We need 5,000 a year of the sealing ring that closes the gap between a 12.7 mm stainless tube (up to 0.13 over size) and a 316 connector body. It must seal on both at 200 bar and under vacuum, and it touches the gas or water.

Datum is the body's end face. Inwards from it runs a cone, 15.2 mm at the mouth, 20° to the axis, narrowing to a 12.85 mm socket. Outside, a hard gripping ring pushes on your part. Its nose edge is 13.4 mm across, with a flank at 40° to the axis, and stands 3.6 mm out from the datum when finger tight. Your part must steer that nose inwards into the tube. The gripping ring's flange starts 5.8 mm out, and about 0.5 mm of the space before it closes in tightening.

The surrounding nut has a 17.8 mm core. Tightening pushes with up to 19 kN and moves your part in by about 1 mm.

The ring has to yield onto the tube and resist the medium, so it is 316. It is turned with nose, taper, bore and recess in one chucking, which keeps both seals concentric, then electropolished. Tumbling would nick the nose.

The outside tapers at 16°, flatter than the 20° cone, so the 13.4 mm nose edge touches first and seals on a narrow ring. It rests 2.5 mm inside the cone's mouth. The bore is 12.85 mm, which leaves a 0.275 mm flat land at the nose instead of a knife edge. Closing the play on a 12.7 mm tube takes 0.075 / tan 20° = 0.2 mm of travel; the rest presses the seal home.

At the rear a 45° recess, 15 mm at its mouth, meets the gripping ring's nose edge and turns it towards the tube. A length of 6.9 mm leaves 1.37 mm to that ring's flange, more than the 0.5 mm that closes. The 17 mm outside diameter clears the nut's core by 0.4 mm all round.

CAD program (CadQuery, mm):

```python
"""Front ferrule. z = 0 is its nose, finger tight 2.5 mm inside the body's end face; +Z points into the body."""

from math import radians, tan
import cadquery as cq

TUBE_D = 12.7
SOCKET_D = TUBE_D + 0.15            # socket and ferrule bores, for tube up to 0.13 over size
NOSE_D = 13.4                       # both noses
FRONT_D = 17
FRONT_L, FRONT_TAPER = 6.9, 16      # flatter than the cone, so that the nose seals first
RECESS_D = 15                       # at 45 degrees, steers the back ferrule into the tube


def run(large_d, small_d, angle=45):
    """Length of a cone between two diameters, at an angle to the axis."""
    return (large_d - small_d) / 2 / tan(radians(angle))


FRONT_OUTSIDE = [(NOSE_D, 0), (FRONT_D, -run(FRONT_D, NOSE_D, FRONT_TAPER)), (FRONT_D, -FRONT_L)]
FRONT_RECESS = [(RECESS_D, -FRONT_L), (SOCKET_D, run(RECESS_D, SOCKET_D) - FRONT_L)]


def section(*points):
    """Half section through the axis."""
    return cq.Workplane("XZ").polyline([(d / 2, z) for d, z in points]).close()


result = section((SOCKET_D, 0), *FRONT_OUTSIDE, *FRONT_RECESS).revolve(360, (0, 0, 0), (0, 1, 0))
```
